We need the long side member of a wheeled robot's frame, 60 a year. Measure x forward from its middle and heights from its centreline.

Three leg posts bolt to its outer side with pairs of M8 at x = 310, 5 and −300, each pair ±9 mm, 3 mm above the centreline. Cross members, 30 mm square, are welded to its inner side at x = 265 and −385. A sheet tub is welded underneath from −385 to 330, and so are three lugs of 30 × 20 mm, one behind each post. On top, flat parts are held by M5 screws at −380, −322, −245, 60, 275, 338 and 375, with no access from below.

The worst load is a bumper knock: 1 kN rearward, entering at the two front screws, 154 mm below the centreline and 88 mm outboard. It lives outdoors, in rain and spilt disinfectant. The same piece should serve left and right.

The 30 mm cross members and the weld to a sheet tub suggest 30 × 30 × 2 square tube in S235: cheap, weldable and only sawn and drilled. It is 800 mm long, so the end screws keep 20 mm or more of tube. Bare S235 would rust in rain and disinfectant, so it is painted once the frame is welded. Paint does not reach the inside, which is open to the wet at the ends and side holes: that needs cavity wax, sprayed in after painting.

The knock bends it by 154 N·m upright and 88 N·m sideways. At the screw hole at x = 338, with about 1.5 and 1.8 cm³, that gives 103 + 49, about 150 MPa against 235.

M8 bolts would crush a 2 mm wall. Their holes are therefore 12.1 mm, through both walls, for welded sleeves, with a countersink to 15 mm so that the weld can be dressed flush under the posts. The top holes are 7 mm, countersunk to 9 mm for flush blind nuts, as nobody can reach inside. Both side walls are drilled alike, so one piece fits either side. Six more pairs of side holes, 10 and 16 mm, lie on the centreline.

The part in FreeCAD (millimetres):

```python
"""Rail."""

import FreeCAD as App
import Part
from FreeCAD import Vector

AXLE_PITCH = 305
MID_AXLE = 5
AXLES = (MID_AXLE + AXLE_PITCH, MID_AXLE, MID_AXLE - AXLE_PITCH)
POST_BOLT_X = 9
POST_BOLT_Z = 313
TUBE = 30
TUBE_WALL = 2
RAIL_Z = 310
RAIL_L = 800
RAIL_HOLES = [(-208, 10), (-166, 10), (-73, 16), (135, 16), (185, 10), (228, 10)]
DECK_SCREWS, RACK_SCREWS, HANGER_SCREWS = (-245, 60, 275), (-380, -322), (338, 375)
RIVET_NUTS, RIVET_NUT_D, RIVET_NUT_HEAD, CRUSH_SLEEVE_D = DECK_SCREWS + RACK_SCREWS + HANGER_SCREWS, 7, 9, 12
EDGE_BREAK = 0.3  # on the sawn ends and the rims of the plain side holes
RIGHT = Vector(0, -1, 0)
UP = Vector(0, 0, 1)


def rounded_bar(length, side, radius):
    """A square bar along x, centred on the origin, with rounded long edges."""
    bar = Part.makeBox(length, side, side, Vector(-length / 2, -side / 2, -side / 2))
    return bar.makeFillet(radius, [e for e in bar.Edges if abs(e.CenterOfMass.x) < 1e-3 and e.Length > side + 1e-3])


def flipped(v):
    return Vector(v.x, -v.y, v.z)


def both(*places):
    """The places on the right, then their twins on the left."""
    return [*places, *((flipped(point), flipped(way)) for point, way in places)]


def square_tube(length):
    return rounded_bar(length, TUBE, 2 * TUBE_WALL).cut(rounded_bar(length, TUBE - 2 * TUBE_WALL, TUBE_WALL))


# Each place is a point on the tube and the way its face looks
SLEEVE_SEATS = both(*[(Vector(x + dx, -TUBE / 2, POST_BOLT_Z - RAIL_Z), RIGHT) for x in AXLES for dx in (-POST_BOLT_X, POST_BOLT_X)])
COUNTERSUNK = [(SLEEVE_SEATS, CRUSH_SLEEVE_D + 0.1, 15), ([(Vector(x, 0, TUBE / 2), UP) for x in RIVET_NUTS], RIVET_NUT_D, RIVET_NUT_HEAD)]  # the sleeves' welds are dressed flush
COUNTERSUNK += [(both((Vector(x, -TUBE / 2, 0), RIGHT)), diameter, diameter + 2 * EDGE_BREAK) for x, diameter in RAIL_HOLES]

rail = square_tube(RAIL_L).Solids[0]
end_edges = [e for e in rail.Edges if abs(abs(e.CenterOfMass.x) - RAIL_L / 2) < 1e-3]
rail = rail.makeChamfer(EDGE_BREAK, end_edges)  # the sawn ends are deburred by hand

holes, sinks = [], []
for places, diameter, mouth in COUNTERSUNK:
    for point, way in places:
        holes.append(Part.makeCylinder(diameter / 2, 2 * TUBE_WALL, point, way * -1))
        sinks.append(Part.makeCone(mouth / 2, 0, mouth / 2, point, way * -1))  # 90 degrees

result = rail.cut(holes).cut(sinks)
Part.show(result)
```
